On top of a robot's hollow upper arm, this plate carries the wrist's gearmotor and closes the channel below. Along the arm from the shoulder axis, the 8 mm side walls have M3 threads at 64 mm (32.5 mm off centre) and 139 mm (30.7 mm off centre), and neighbouring lids end at 54 mm and begin at 149 mm. The motor (22 mm pilot, four M3 on a 28 mm circle) stands with its axis 100.8 mm out and pulls a belt toward the elbow at 210 mm with up to 65 N; the belt must be tensioned by moving the motor about 1 mm either way. A cover post stands on two M3 studs 26 mm from the motor's axis toward the shoulder, 12 mm either side of centre, and 10 mm cable passages in 12 mm bushes lie 27 mm before and behind the axis. Yearly need: 120.

The simplest way to tension the belt is to slide the whole plate, motor and all. Its four fixing holes are therefore slots that give 1.25 mm each way along the arm. The plate runs from 57 to 146 mm, so it keeps 3 mm to each neighbour and never touches them while sliding.

Laser-cut 4 mm 6061-T6 gives the outline, slots and holes in one pass; the screw holes and threads are finished in a jig. Four millimetres also holds eight turns of M3 thread for the post's studs.

The edges follow the arm's taper, about 73 mm wide at one end and 69 mm at the other, so the lid ends flush with the walls. The pilot hole is 22.2 mm, and the two bush holes are 12 mm. They lie on the centre line, so the cable on the elbow's side drops between the belt's runs, and the one on the shoulder's side drops behind the motor's pinion, clear of the belt.

The model, in CadQuery:

```python
"""Wrist drive plate."""

import math
import cadquery as cq

LINK = 210  # upper arm and forearm, axis to axis
CLEAR = {2: 2.4, 2.5: 2.9, 3: 3.4, 4: 4.5, 5: 5.5, 6: 6.6, 8: 9}
BUSH_WALL = 1
SERVO_PILOT = 22
POST_X = -26
POST_SCREW_PITCH = 24
UPPER_R = 38
UPPER_END_R = 33
UPPER_SIDE_WALL = 8
LID_T, LID_SLOT = 4, 2.5
WRIST_PLATE = (57, 146)
WRIST_PLATE_XS = (64, 139)
ARM_CABLE_D = 10
WRIST_PLATE_CABLE = 27
WRIST_TEETH = (16, 32)
WRIST_BELT = 97
GEARHEAD_PCD = 28


def pitch_r(teeth, pitch):
    return teeth * pitch / (2 * math.pi)


def centres(first, second, belt, pitch):
    """Distance between two pulleys under a belt of so many teeth."""
    step, span = pitch_r(first - second, pitch), belt * pitch / 2
    for _ in range(30):
        lean = math.asin(step / span)
        span = (pitch * (belt - (first + second) / 2) / 2 - step * lean) / math.cos(lean)
    return span


POST_SCREWS = [(POST_X, s * POST_SCREW_PITCH / 2) for s in (1, -1)]
WRIST_MOTOR_X = LINK - centres(*WRIST_TEETH, WRIST_BELT, 3)


def rim_screws(xs):
    """On the middle of both side walls."""
    return [(x, s * (UPPER_R - (UPPER_R - UPPER_END_R) * x / LINK - UPPER_SIDE_WALL / 2)) for x in xs for s in (1, -1)]


def half_width(x):
    """From the arm's centreline to the tangent of its two round ends."""
    lean = (UPPER_R - UPPER_END_R) / LINK
    return (UPPER_R - lean * x) / math.sqrt(1 - lean**2)


def arm_lid(start, end, slots):
    """The part of the arm's outline from start to end; its slots let a drive slide, pulled by a spring gauge, to tension its belt."""
    a, b = half_width(start), half_width(end)
    return (
        cq.Workplane("XY")
        .polyline([(start, -a), (end, -b), (end, b), (start, a)])
        .close()
        .extrude(LID_T)
        .pushPoints(rim_screws(slots))
        .slot2D(LID_SLOT + CLEAR[3], CLEAR[3])
        .cutBlind(LID_T)
    )


def at_wrist_motor(points):
    return [(WRIST_MOTOR_X + x, y) for x, y in points]


GEARHEAD_SCREWS = at_wrist_motor(
    [(GEARHEAD_PCD / 2 * math.cos(math.radians(a)), GEARHEAD_PCD / 2 * math.sin(math.radians(a))) for a in (45, 135, 225, 315)]
)
WRIST_PLATE_CABLES = [(WRIST_PLATE_CABLE, 0), (-WRIST_PLATE_CABLE, 0)]


def make_wrist_drive_plate():
    return (
        arm_lid(*WRIST_PLATE, WRIST_PLATE_XS)
        .pushPoints(at_wrist_motor([(0, 0)]))
        .circle((SERVO_PILOT + 0.2) / 2)
        .cutBlind(LID_T)
        .pushPoints(GEARHEAD_SCREWS)
        .circle(CLEAR[3] / 2)
        .cutBlind(LID_T)
        .pushPoints(at_wrist_motor(POST_SCREWS))
        .circle(3 / 2)
        .cutBlind(LID_T)
        .pushPoints(at_wrist_motor(WRIST_PLATE_CABLES))
        .circle(ARM_CABLE_D / 2 + BUSH_WALL)
        .cutBlind(LID_T)
    )


result = make_wrist_drive_plate()
```
